We need a robot's rainproof front cover, 100 a year. Heights count from the deck, x forward from the body's middle.

The deck ends at x 381, is 428 wide and has corners cut by 72. The cover starts at x 131 and lands on foam at height 3. A frame inside has 49° side slopes, each with M3 threads at x/up-slope (from y 215, height 3) 150/70, 194/70, 264/70, 155/110 and 264/110, and M6 at 232/102. Its top spacers end at height 96; there four M6 bolts, at x 155 and 255, y ±62, clamp a camera head through the cover. A well of 62 diameter hangs at x 205. The frame's top also has four M3 threads, at x 156, y ±88 and ±112. All M3 screws have 8 mm sealing washers.

Five level sensor pockets, 36 across, sit at height 45: y 0 and ±76 ahead, one per corner. Each side's handle, screws 96 apart about x 215, lifts 220 N. The supports scatter by 0.8. Lead and edge-screw holes follow.

Clamped under a camera head, a plastic cover would creep and the bolts would loosen, so this one is sheet metal: 2 mm 5052, laser-cut and bent. A drawn shell would need a large tool for 100 a year.

Five facets fold down at 49° from a flat top at height 98: two sides, two corners and the front. They match the frame's slopes and run water off. Each facet stops 0.9 mm short of its ridge line, which leaves a gap to weld shut and dress before powder coating, 1.8 mm outside and 0.6 mm inside. To hold that all along, each facet starts 1 mm wider at each ridge than its bend. Only as wide as the bend, it would start 1.9 mm short, and near the top the gap between two facets would be 3.6 mm outside and 2.4 mm inside, too wide to weld well in 2 mm sheet. Between the ends of two bends a notch still opens to that width, but it is only 3.4 mm long and is filled with rod.

The M3 holes are 5 mm and the M6 holes 8.5 mm. They float by 1 and 1.25 mm, more than the 0.8 mm scatter, so no hole needs filing.

A level 36 mm pocket meets the slope in an ellipse, 36 × 47.7 mm. The laser cuts it in the flat. The handles bolt through the side facets, close above the lower edge.

The model, in CadQuery:

```python
"""Front cover. Some values and branches serve the robot's middle and rear covers; the rear one carries a mast with an antenna."""

import math
import cadquery as cq

THIN, THIN_R = 2, 2  # the sheet and its inside bend radius
COVER_L, COVER_W, COVER_CORNER, COVER_EDGE_Z, COVER_SLOPE = 764, 430, 73, 3, 49
END_TOP_Z = 98
END_SEAM_X = 131
SEAM_GAP = 0.7  # from the end of a bend to the corner of the flat top; the ridges are TIG welded shut and dressed
SEAM_STEP = 1  # a facet is so much wider than its bend at each ridge, and runs parallel to the ridge line from there
HANDLE_X = 215
HANDLE_UP = 21
HANDLE_CENTRES = 96
COVER_BOLT = (232, 102)
COVER_SCREWS = [(150, 70), (194, 70), (264, 70), (155, 110), (264, 110)]
TOP_SCREWS = [(156, s * y) for s in (-1, 1) for y in (88, 112)]  # beside the camera head's foot
COVER_HOLE = {3: 5, 6: 8.5}
SONAR_Y = 76
SONAR_Z = 45
SONAR_POCKET_D = 36
LUG_Y, LUG_X, LUG_UP = 70, 146, 19  # bright screws along an end cover's lower edge
VENT_UP, VENT_D = 116, 6
LEAD_SOCKETS = [(268, 46), (226, 46)]
LEAD_SOCKET_D = 16
LEAD_CLIP_UP, SIDE_CLIP_X, SIDE_CLIP_UP = 104, (36, 250), 43  # screws of the clips that keep the leads under the sweep of the cameras
MOUNT_X, MOUNT_BOLT = 205, (50, 62)  # head in front, mast behind
ANTENNA_WAY_D = 20  # in the rear cover
WELL_D = 62
CLEAR = {3: 3.4, 4: 4.5, 5: 5.5, 6: 6.6, 8: 9, 10: 11}
CLINCH = {4: (5.4, 7.9, 2), 5: (6.4, 8.7, 2), 6: (8.7, 11, 4)}  # hole, body, height


def corners(x, y, centre=(0, 0)):
    return [(centre[0] + i * x, centre[1] + j * y) for i in (-1, 1) for j in (-1, 1)]


def both_sides(half):
    """An outline from its half at +y."""
    return [(x, -y) for x, y in half[::-1]] + list(half)


def fold(start, way, length, angle, t, r):
    """A bend along an edge of the level sheet that lies under the start: the bend, and the plane of the next wall, which runs toward its -y."""
    up = cq.Vector(0, 0, 1)
    out = way.cross(up)
    bend = (
        cq.Workplane(cq.Plane(origin=start, xDir=way, normal=out))
        .rect(length, -t, centered=False)
        .revolve(angle, (0, -r - t), (length, -r - t))
    )
    normal = out * math.sin(math.radians(angle)) + up * math.cos(math.radians(angle))
    return bend, cq.Plane(origin=start + (normal - up) * (r + t), xDir=way, normal=normal)


def facet(x, y, heading):
    """On a cover's facet at its lower edge: x along the edge, y up the slope, z outward."""
    h, slope = math.radians(heading), math.radians(COVER_SLOPE)
    return cq.Workplane(
        cq.Plane(
            origin=(x, y, COVER_EDGE_Z),
            xDir=(-math.sin(h), math.cos(h), 0),
            normal=(math.sin(slope) * math.cos(h), math.sin(slope) * math.sin(h), math.cos(slope)),
        )
    )


def on_side(side, *places):
    """Points on a side facet, each by its x and its way up the slope."""
    return facet(0, side * COVER_W / 2, side * 90).pushPoints([(-side * x, up) for x, up in places])


def run(z):
    """How far a facet has drawn in at this height."""
    return (z - COVER_EDGE_Z) / math.tan(math.radians(COVER_SLOPE))


def cover_half(inset, seam=None):
    """Half the covers' octagon at +x, drawn in from the lower edge."""
    x, y, cut = COVER_L / 2 - inset, COVER_W / 2 - inset, COVER_CORNER - inset * (2 - math.sqrt(2))
    return both_sides([(x, y - cut), (x - cut, y)] + ([(seam, y)] if seam else []))


SONAR_FACETS = [(COVER_L / 2, s * SONAR_Y, 0) for s in (-1, 0, 1)] + [((COVER_L - COVER_CORNER) / 2, s * (COVER_W - COVER_CORNER) / 2, s * 45) for s in (-1, 1)]
SONAR_UP = (SONAR_Z - COVER_EDGE_Z) / math.sin(math.radians(COVER_SLOPE))
LUG_FACETS = [(COVER_L / 2, s * LUG_Y, 0) for s in (-1, 0, 1)] + [(LUG_X, s * COVER_W / 2, s * 90) for s in (-1, 1)]
MOUNT_BOLTS = corners(*MOUNT_BOLT, (MOUNT_X, 0))
front = True

setback = (THIN_R + THIN) * math.tan(math.radians(COVER_SLOPE / 2))
drop = (END_TOP_Z - COVER_EDGE_Z) / math.sin(math.radians(COVER_SLOPE)) - setback
spread = math.tan(math.radians(22.5)) * math.cos(math.radians(COVER_SLOPE))  # how a facet widens toward its lower edge
rim = cover_half(run(END_TOP_Z) + setback, END_SEAM_X)

cover = cq.Workplane("XY", origin=(0, 0, END_TOP_Z)).polyline(rim).close().extrude(-THIN)
for k, (a, b) in enumerate(zip(rim, rim[1:])):
    a, b = cq.Vector(*a, END_TOP_Z), cq.Vector(*b, END_TOP_Z)
    way, ridge = (b - a).normalized(), (k > 0, k < len(rim) - 2)
    a, b = a + way * (SEAM_GAP * ridge[0]), b - way * (SEAM_GAP * ridge[1])
    flare, length = drop * spread + SEAM_STEP, (b - a).Length
    bend, wall = fold(a, way, length, COVER_SLOPE, THIN, THIN_R)
    sheet = (
        cq.Workplane(wall)
        .polyline([
            (-SEAM_STEP * ridge[0], 0),
            (-flare * ridge[0], -drop),
            (length + flare * ridge[1], -drop),
            (length + SEAM_STEP * ridge[1], 0),
        ])
        .close()
        .extrude(-THIN)
    )
    cover = cover.union(bend).union(sheet)

top = cq.Workplane("XY", origin=(0, 0, END_TOP_Z))
cover = cover.cut(top.pushPoints(MOUNT_BOLTS).circle(COVER_HOLE[6] / 2).extrude(-THIN))
# for the slip ring's leads, or the antenna's
cover = cover.cut(top.pushPoints([(MOUNT_X, 0)]).circle((WELL_D if front else ANTENNA_WAY_D) / 2).extrude(-THIN))
if front:
    cover = cover.cut(top.pushPoints(TOP_SCREWS).circle(COVER_HOLE[3] / 2).extrude(-THIN))

for side in (-1, 1):
    handle = [(HANDLE_X + s * HANDLE_CENTRES / 2, HANDLE_UP) for s in (-1, 1)]
    cover = (
        cover.cut(on_side(side, *COVER_SCREWS).circle(COVER_HOLE[3] / 2).extrude(-THIN))
        .cut(on_side(side, COVER_BOLT).circle(COVER_HOLE[6] / 2).extrude(-THIN))
        .cut(on_side(side, *handle).circle(CLEAR[5] / 2).extrude(-THIN))
    )

for at in SONAR_FACETS:  # a level round pocket meets the slope in an ellipse
    cover = cover.cut(
        facet(*at)
        .center(0, SONAR_UP)
        .ellipse(SONAR_POCKET_D / 2, SONAR_POCKET_D / 2 / math.sin(math.radians(COVER_SLOPE)))
        .extrude(-THIN)
    )
for at in LUG_FACETS:
    cover = cover.cut(facet(*at).center(0, LUG_UP).circle(COVER_HOLE[3] / 2).extrude(-THIN))

clip_screw = facet(*SONAR_FACETS[3]).center(0, LEAD_CLIP_UP) if front else on_side(1, (SIDE_CLIP_X[1], SIDE_CLIP_UP))
cover = cover.cut(clip_screw.circle(CLINCH[5][0] / 2).extrude(-THIN))
if front:
    cover = cover.cut(on_side(-1, *LEAD_SOCKETS).circle(LEAD_SOCKET_D / 2 + 0.15).extrude(-THIN))
    cover = cover.cut(facet(COVER_L / 2, 0, 0).center(0, VENT_UP).circle(VENT_D / 2).extrude(-THIN))

result = cover
```
